- Keeps two roller cages from creeping out of a sliding jaw. x is from the gripper's middle, heights from the jaw's underside.
- Jaw base: x = 2 to 18.1, 13.8 mm wide, its lower end edges chamfered 1 mm. Its finger passes down at x = 11.75, on a root 8.1 x 11.05 mm. M2.5 thread at x = 5.2, 1.7 mm off centre.
- Cages: 14 mm long, one on each side, 7.2 mm from the centre plane, from height 1 to 7. They shift 2.75 mm against the jaw and may push with up to about 22 N.
- Rails: faces 7.5 mm from the centre plane, each with a 90° V at height 4 and a recess 0.4 mm deep near the middle, up to height 2.4.
- A fixed 3 mm screw crosses at x = 0, height 4; this part passes under it.
- 2,000 a year, dry air.

A flat strip bent up at both ends can stop both cages at once. The tabs stand 17.2 mm apart: 14 mm of cage, 2.75 mm of shift and 0.45 mm spare. The outer end clears the jaw by 0.3 mm, for scatter in the bend.

The cages run beside the jaw, so the tabs have to reach sideways. At the outer end small noses stick out 0.6 mm and reach 0.3 mm into the rails' Vs. The inner tab must pass under the cross screw, so it ends at height 2.1, 0.4 mm below it, and catches the cages' lower edges with ears that run in the rails' recesses.

A window of 8.7 x 11.2 mm slips over the finger. Its width fits the root closely and keeps the plate square on one screw.

I laser-cut 0.8 mm stainless 420, bend it soft at 1.2 mm inside radius, then harden it to 45 HRC. The thin noses would hold soft, but the 1.6 mm strips beside the window wouldn't: a cage's 22 N, 4.4 mm above the middle of the sheet, bends one at about 570 MPa, and soft 420 yields near 350 MPa.

The part in build123d (millimetres):

```python
"""Stop plate. Screwed under the jaw's base. The noses of its outer tabs and the ears of its inner one stop the cages.

The origin is midway between the tabs, at the brief's x = 9.8, on the plate's underside, 0.8 below the jaw's. +X points to the gripper's middle.
The heights among the constants count from the finger's tip, 22 below the jaw's underside."""

from build123d import *

RAIL_Z = 19.5
RAIL_H = 13
JAW_GAP = 16
FINGER_T, FINGER_W = 7.5, 10
BASE_OUTER = 18.1
BASE_Z = 22
JAW_SLOT_Y = -1.7
PLATE_T, PLATE_W, PLATE_TOP = 0.8, 14.4, 30.7
PLATE_BEND_R = 1.5 * PLATE_T  # the tightest bend that this steel takes
PLATE_GAP = 4.4  # between the outer tabs
PLATE_NOTCH = 1.4  # how far that gap runs on under the jaw
PLATE_END_PLAY = 0.3  # to the jaw, for the scatter of the bend
NOSE_L, NOSE_TIP = 0.6, 0.3  # reaches across the cage into the rail's V
EAR_X, EAR_TOP, EAR_L = 1.2, 24.1, 0.4  # the inner tab ends under the cross screw
PLATE_PLAY = 1.2  # round the finger and its root
PLATE_SCREW_X = 5.2
PLATE_SCREW_HOLE = 2.7
TRACK_Z = RAIL_Z + RAIL_H / 2
FINGER_X = (JAW_GAP + FINGER_T) / 2
PLATE_L = BASE_OUTER + PLATE_END_PLAY - EAR_X
PLATE_X = EAR_X + PLATE_L / 2
PLATE_Z = BASE_Z - PLATE_T
EAR_Z = BASE_Z + PLATE_BEND_R
NOSE = [(0, -NOSE_TIP / 2 - NOSE_L), (NOSE_L, -NOSE_TIP / 2), (NOSE_L, NOSE_TIP / 2), (0, NOSE_TIP / 2 + NOSE_L)]
ON_FLOOR = (Align.CENTER, Align.CENTER, Align.MIN)

height = PLATE_TOP - PLATE_Z
with BuildPart() as plate:
    with BuildSketch(Plane.XZ) as section:
        Rectangle(PLATE_L + 2 * PLATE_T, height, align=(Align.CENTER, Align.MIN))
        with Locations((0, PLATE_T)):
            Rectangle(PLATE_L, height, align=(Align.CENTER, Align.MIN), mode=Mode.SUBTRACT)
        fillet(section.vertices().group_by(Axis.Y)[1], PLATE_BEND_R)
        fillet(section.vertices().group_by(Axis.Y)[0], PLATE_BEND_R + PLATE_T)
        with Locations((0, EAR_TOP - PLATE_Z)):
            Rectangle(PLATE_L, height, align=(Align.MIN, Align.MIN), mode=Mode.SUBTRACT)
    extrude(amount=PLATE_W / 2, both=True)
    with BuildSketch(Plane.YZ.offset(-PLATE_L / 2)):
        with Locations((0, TRACK_Z - PLATE_Z)), PolarLocations(PLATE_W / 2, 2):
            Polygon(*NOSE, align=None)
    extrude(amount=-PLATE_T)
    with Locations(((PLATE_L + PLATE_T) / 2, 0, EAR_Z - PLATE_Z)):
        Box(PLATE_T, PLATE_W + 2 * EAR_L, EAR_TOP - EAR_Z, align=ON_FLOOR)
    with BuildSketch():
        with Locations((-PLATE_L / 2, JAW_SLOT_Y)):
            Rectangle(2 * PLATE_NOTCH, PLATE_GAP)
        with Locations((PLATE_X - FINGER_X, 0)):
            Rectangle(FINGER_T + PLATE_PLAY, FINGER_W + PLATE_PLAY)
        with Locations((PLATE_X - PLATE_SCREW_X, JAW_SLOT_Y)):
            Circle(PLATE_SCREW_HOLE / 2)
    extrude(amount=height, mode=Mode.SUBTRACT)

result = plate.part
```
